- Top of a drone motor's rotating bell: it joins the magnet ring to the shaft and drives the propeller. Heights are from the arm's top face.
- Steel ring: bore 45.8 mm, outside 50 mm, top edge at 27 mm.
- Fourteen magnets, 8 mm wide and 1.5 mm thick, stand inside the ring up to 25 mm and must be evenly spaced.
- Shaft: 7.03 mm seat above a 10 mm flange whose top is at 28.5 mm.
- Still windings below reach 27.8 mm. They lie within the outline of their core, which is 42 mm across and reaches 25 mm.
- Propeller hub rests at 36 mm. Under it are twelve radial ribs with 90 degree flanks, 0.45 mm high, from 3.8 to 7.4 mm radius.
- Peak torque 1.5 N m at up to 10,400 rpm. The motor is cooled by air through its top.
- 4,800 needed yearly.

The cap must be light, true and open to air. I turn it from 7075-T6 bar and mill the openings afterwards, so that bore, spigot and seat share one axis.

The spigot is 45.88 mm, a 0.08 mm press in the ring. Aluminium grows more than steel, so the joint tightens as the motor warms. Fourteen notches, 8.2 mm wide, are milled in the spigot's lower edge. The ribs left between them space the magnets.

Five windows let air through and leave spokes 4.6 mm wide. These deepen from rim to hub, where each is forked by a 3.6 mm hole. The underside at 28.5 mm clears the windings by 0.7 mm.

The 15 mm seat has twelve radial vee grooves, 0.6 mm deep, for the propeller's ribs. They are deeper than the ribs, so the flanks carry the torque: 1.5 / (12 x 0.0056) = 22 N each. The propeller's nut must hold the hub down against the sloping flanks, but the drive does not rely on friction. The fits are masked for anodising.

CAD program (CadQuery, mm):

```python
"""Bell cap."""

import math

import cadquery as cq

BELL_D, RING_BORE, RING_Z = 50, 45.8, (8.5, 27)  # the ring's wall carries the magnets' flux at under 1.7 T
STATOR_Z = (11, 25)
POLES = 14
MAGNET_W = 8
MAGNET_PLAY = 0.2
CAP_RIM_Z, CAP_CROWN_Z, CAP_FLOOR_Z, SEAT_Z = 30, 33.5, 28.5, 36
CAP_BORE, SEAT_D, SPIGOT_BORE, RIB_H = 7, 15, 43, 1.2
SEAT_TEETH, TOOTH_DEPTH = 12, 0.6  # face serration of 90 degrees, which drives the propeller
SPOKES, SPOKE_W, WINDOW_R, WINDOW_FILLET, FORK_R, FORK_D = 5, 4.6, (9.3, 21.2), 2, 9.8, 3.6
RING_PRESS = 0.08


def flipped(corners, sx=1, sy=1):
    return [(sx * c[0], sy * c[1]) for c in corners]


def symmetric(half):
    """The whole of an outline whose half on the +y side is given."""
    return half + flipped(half, sy=-1)[::-1]


def bell_window(height):
    """One window of the bell, about +x; the spokes fork toward the hub."""
    a = math.radians(180 / SPOKES)
    side = SPOKE_W / 2
    knee, end = (
        (r * math.cos(a) + side * math.sin(a), r * math.sin(a) - side * math.cos(a))
        for r in (14.4, math.sqrt(WINDOW_R[1] ** 2 - side**2))
    )
    return (
        cq.Workplane("XY")
        .polyline(symmetric([end, knee, (WINDOW_R[0], 1.8)]))
        .threePointArc((WINDOW_R[1], 0), end)
        .close()
        .extrude(height)
        .edges("|Z")
        .fillet(WINDOW_FILLET)
    )


spigot, low, lead = (RING_BORE + RING_PRESS) / 2, STATOR_Z[1] - RIB_H, 0.3
cap = (
    cq.Workplane("XZ")
    .polyline([
        (CAP_BORE / 2 + lead, CAP_FLOOR_Z),
        (SPIGOT_BORE / 2, CAP_FLOOR_Z),
        (SPIGOT_BORE / 2, low),
        (spigot - lead, low),
        (spigot, low + lead),
        (spigot, RING_Z[1]),
        (BELL_D / 2, RING_Z[1]),
        (BELL_D / 2, CAP_RIM_Z - 1.2),
        (BELL_D / 2 - 1.2, CAP_RIM_Z),
        (WINDOW_R[1] + 1, CAP_RIM_Z),
        (SEAT_D / 2, CAP_CROWN_Z),
        (SEAT_D / 2, SEAT_Z),
        (CAP_BORE / 2, SEAT_Z),
        (CAP_BORE / 2, CAP_FLOOR_Z + lead),
    ])
    .close()
    .revolve(360, (0, 0), (0, 1))
)

# Ribs between these notches space the magnets
cap = cap.cut(
    cq.Workplane("XY", origin=(0, 0, low))
    .polarArray(spigot, 0, 360, POLES)
    .rect(6, MAGNET_W + MAGNET_PLAY)
    .extrude(RIB_H)
)

window = bell_window(SEAT_Z - CAP_FLOOR_Z).translate((0, 0, CAP_FLOOR_Z))
for i in range(SPOKES):
    cap = cap.cut(window.rotate((0, 0, 0), (0, 0, 1), (i + 0.5) * 360 / SPOKES))
cap = cap.cut(
    cq.Workplane("XY", origin=(0, 0, CAP_FLOOR_Z))
    .polarArray(FORK_R, 0, 360, SPOKES)
    .circle(FORK_D / 2)
    .extrude(SEAT_Z - CAP_FLOOR_Z)
)

# Radial vees: the grooves of the bell's seat
groove = (
    cq.Workplane("YZ", origin=(CAP_BORE / 2 - 0.5, 0, SEAT_Z))
    .polyline([(-TOOTH_DEPTH, 0), (0, -TOOTH_DEPTH), (TOOTH_DEPTH, 0)])
    .close()
    .extrude((SEAT_D - CAP_BORE) / 2 + 1)
)
for i in range(SEAT_TEETH):
    cap = cap.cut(groove.rotate((0, 0, 0), (0, 0, 1), i * 360 / SEAT_TEETH))

result = cap
```
